Two of these, one on each arm, let a small humanoid robot hold a 65 mm, 60 g ball between them and push itself up from the carpet after a fall. Each is screwed to the end of a forearm, a face 23 mm wide and 25 mm deep, with two pilot holes for 2.2 mm tapping screws; they lie 7 mm ahead of and behind the middle, and 1 mm toward the robot. The tip may be up to 60 mm from that face. The shoulder presses the tip inward with up to 7 N, and the elbow pushes it fore and aft with up to 13 N. Twenty a year are needed, and the same piece should fit left and right.

The ball is held between two arms, so neither hand has to grip by itself. One long finger on the outer side, with a short thumb opposite, is enough and has no moving parts. It is printed in PA12 powder.

The finger is 54 mm long. Its inner face is hollowed to a radius of about 57 mm, 3 mm deep, so that the tip reaches a little round the ball. Halfway down it is 7.4 mm thick and about 24 wide. The shoulder's 7 N at the tip, 26 mm away, gives 182 / (24 × 7.4² / 6) = 0.8 MPa there, so knocks in falls matter more than holding. The outer edges are rounded by 2.5 mm for that reason.

The screws go in from between finger and thumb through 5 mm wells, and their heads sit on 2.5 mm of nylon. Front and back are alike, so turning the hand round makes it fit the other arm.

The model, in build123d:

```python
"""Hand. A long curved finger on the outer side (+x) and a short thumb."""

from build123d import *

HAND_LENGTH = 54
TAPPING_CLEAR = 2.4
FORK_W = 25
HAND_SCREWS, HAND_SEAT, HAND_BLEND = [(-1, -7), (-1, 7)], 2.5, 2.5
HANGING = (Align.CENTER, Align.CENTER, Align.MAX)


def outline(*corners):
    """A flat face through corners (x, y) or (x, y, radius)."""
    face = Face(Wire.make_polygon([c[:2] for c in corners]))
    for x, y, *radius in corners:
        if radius and radius[0]:
            face = face.fillet_2d(radius[0], [face.vertices().sort_by_distance((x, y, 0))[0]])
    return face if face.normal_at().Z > 0 else -face


def holes(plane, points, d, depth=None):
    """Drills the part in hand from that plane, against its normal."""
    with Locations(plane), Locations(*points):
        Cylinder(d / 2, depth or 300, align=HANGING, mode=Mode.SUBTRACT)


d = FORK_W / 2
with BuildPart() as part:
    with BuildSketch(Plane.XZ):
        with BuildLine():
            Polyline((-9, -15), (-11.5, -15), (-11.5, 0), (12, 0))
            ThreePointArc((12, 0), (14.5, -28), (6, -HAND_LENGTH))
            Line((6, -HAND_LENGTH), (3, -HAND_LENGTH + 1))
            ThreePointArc((3, -HAND_LENGTH + 1), (7, -36), (5, -16))
            ThreePointArc((5, -16), (-2.5, -9), (-9, -15))
        make_face()
    extrude(amount=d, both=True)
    extrude(Plane.YZ * outline((-d, 0), (-d, -25, 40), (2 - d, -HAND_LENGTH, 10), (d - 2, -HAND_LENGTH, 10), (d, -25, 40), (d, 0)), 20, both=True, mode=Mode.INTERSECT)
    back_of_hand = part.faces().filter_by(GeomType.CYLINDER).sort_by(SortBy.AREA)[-1]
    fillet(back_of_hand.edges().filter_by_position(Axis.Z, -HAND_LENGTH - 1, -1), HAND_BLEND)
    holes(Plane.XY, HAND_SCREWS, TAPPING_CLEAR, HAND_SEAT)
    holes(Plane.XY.offset(-HAND_SEAT), HAND_SCREWS, 5, 14)

result = part.part
```
